A 41 g toy aircraft rolls across tables on three small free-running wheels, each carrying up to 0.15 N at rest and now and then a hard landing. The axle is a fixed steel pin of 1.2 mm. It sits in a fork whose cheeks are 3.4 mm apart at the axle and reach 2.6 mm below it; the fork closes 7.4 mm above the axle. There is no room in the price for bearings, and weight counts because the aircraft flies. We need 600,000 a year, and workers should not have to look which way round a wheel goes in.

The load is tiny, so a plain bore on the pin is bearing enough. I make it 1.4 mm, 0.2 mm over the pin, and chamfer both ends.

A diameter of 12.4 mm leaves 1.2 mm under the top of the fork and puts the tread 3.6 mm below the cheeks. The hub is 2.9 mm wide, which keeps the wheel upright between the cheeks with about 0.5 mm of total play.

Solid, the disc would be 1.8 mm thick throughout. I thin it to a 0.75 mm web between a 1 mm rim and a 3 mm hub, so all sections are similar and it cools evenly. Both faces are the same, so it fits either way round.

It is injection moulded in PP, parted in the middle plane. The tread's edges are rounded by 0.55 mm.

CAD program (CadQuery, mm):

```python
"""Wheel."""

import cadquery as cq

WHEEL_R, WHEEL_T, WHEEL_HUB_D, WHEEL_HUB_W, WHEEL_PLAY = 6.2, 1.8, 3, 2.9, 0.2
WHEEL_RIM, WHEEL_WEB = 1, 0.75
PIN_D = 1.2

wheel = (
    cq.Workplane("XY")
    .cylinder(WHEEL_T, WHEEL_R)
    .edges("%CIRCLE")
    .fillet(0.55)
    .faces(">Z")
    .workplane()
    .circle(WHEEL_R - WHEEL_RIM)
    .cutBlind(-(WHEEL_T - WHEEL_WEB) / 2)
    .faces("<Z")
    .workplane()
    .circle(WHEEL_R - WHEEL_RIM)
    .cutBlind(-(WHEEL_T - WHEEL_WEB) / 2)
    .union(cq.Workplane("XY").cylinder(WHEEL_HUB_W, WHEEL_HUB_D / 2))
    .faces(">Z")
    .workplane()
    .hole(PIN_D + WHEEL_PLAY)
    .faces(">Z or <Z")
    .edges(cq.selectors.RadiusNthSelector(0))
    .chamfer(0.2)
)

result = wheel
```
